- Guides the catch pin of a robot joint's brake and passes the blow on it to an aluminium plate.
- Datum: pin axis; plate surface at Z 0.
- The hardened pin is Ø4 and slides 2 mm. Its stop washer, top at Z -3.8 when down, must be halted at Z -1.8.
- A turning steel star has its underside at Z 3.8. It strikes the raised pin sideways at Z 4.3 with up to 850 N (estimate).
- In the plate: a Ø10 seat with a sharp rim, filled by a solenoid from Z -1.9 down, and two M3 threads 8.5 mm either side of the axis, square to the line toward the shaft.
- Toward the shaft, a turning washer comes within 7.9 mm of the pin's axis.
- 36,000 a year.

A 4 mm pin struck with 850 N would soon widen a hole in aluminium. This guide spreads the blow in two steps. Its bore, Ø4.03 and 5 mm long, bears 850 / (4 x 5) = 43 MPa on average. Its Ø9.97 pilot, with 1 mm of full diameter in the plate's seat, passes on 850 / (10 x 1) = 85 MPa, still far below the yield of the plate's 6061-T6, about 270 MPa. The screws hold it down against the tilt.

The pilot reaches 1.8 mm into the seat, so its end is also the pin's stop and shuts the solenoid in.

The flange is 3.2 mm high and leaves 0.6 mm under the star, so the screws are countersunk. It is a rounded bar, 13 x 26 mm, laid along the line of the screws. Its half width of 6.5 mm clears the turning washer.

At 36,000 a year, pressing and sintering the steel gives outline and pilot in one stroke. It is then drilled for the screws, turned with a groove at the pilot's root and hardened, and bore and pilot are ground.

The groove lets the flange sit flat. Without it, press and grinding wheel would leave a small round where the pilot meets the flange. A round of 0.2 mm would land on the seat's sharp rim and hold the flange 0.1 mm off the plate. The groove is 0.5 mm wide, so that the wheel runs out in it, and 0.3 mm deep, so that a 0.2 mm round in its own corner stays clear of the rim.

The model, in FreeCAD:

```python
"""Brake pin guide."""

import FreeCAD as App
import Part
from FreeCAD import Vector

PIN_D = 4
PIN_PLAY = 0.015
COIL = (10, 8)
PIN_GUIDE, GUIDE_PILOT, GUIDE_SCREWS = (13, 26, 3.2), 1.8, 17  # wide, long, high; depth in the solenoid's seat; screws apart
PILOT_GROOVE = (0.5, 0.3)  # wide, deep; the grinding wheel runs out in it, and no round meets the seat's rim
CLEAR = {3: 3.4, 4: 4.5, 5: 5.5, 6: 6.6, 8: 9}
SUNK_D = 5.6
SUNK = 0.15


def turned(points):
    """A round piece about Z from the (radius, z) points of its half section."""
    wire = Part.makePolygon([Vector(r, 0, z) for r, z in points + points[:1]])
    return Part.Face(wire).revolve(Vector(0, 0, 0), Vector(0, 0, 1), 360)


def drill(shape, places, d, depth, sink):
    """Countersunk holes along -Z of each place."""
    tool = turned([(0, -depth), (d / 2, -depth), (d / 2, (d - sink) / 2), (sink / 2 + 0.5, 0.5), (0, 0.5)])
    return shape.cut([tool.translated(place) for place in places])


def guide_screws(z=0):
    return [Vector(0, side * GUIDE_SCREWS / 2, z) for side in (-1, 1)]


def pin_guide_outline():
    r = PIN_GUIDE[0] / 2
    y = PIN_GUIDE[1] / 2 - r
    a, b, c, d = Vector(r, -y, 0), Vector(r, y, 0), Vector(-r, y, 0), Vector(-r, -y, 0)
    return Part.Face(Part.Wire([
        Part.LineSegment(a, b).toShape(),
        Part.Arc(b, Vector(0, y + r, 0), c).toShape(),
        Part.LineSegment(c, d).toShape(),
        Part.Arc(d, Vector(0, -y - r, 0), a).toShape(),
    ]))


def make_pin_guide():
    """Its hardened bore takes the blow on the brake pin, and its pilot passes that to the rear plate; it also shuts the solenoid in."""
    pilot, (wide, deep) = COIL[0] / 2 - PIN_PLAY, PILOT_GROOVE
    part = pin_guide_outline().extrude(Vector(0, 0, PIN_GUIDE[2]))
    part = part.fuse(turned([
        (0, -GUIDE_PILOT), (pilot - 0.3, -GUIDE_PILOT), (pilot, -GUIDE_PILOT + 0.3),
        (pilot, -wide), (pilot - deep, -wide), (pilot - deep, 0), (0, 0),
    ])).removeSplitter()
    part = part.cut(Part.makeCylinder(PIN_D / 2 + PIN_PLAY, GUIDE_PILOT + PIN_GUIDE[2] + 2, Vector(0, 0, -GUIDE_PILOT - 1)))
    part = drill(part, guide_screws(PIN_GUIDE[2]), CLEAR[3], 5, sink=SUNK_D + 2 * SUNK)
    return part.removeSplitter()


result = make_pin_guide()
Part.show(result)
```
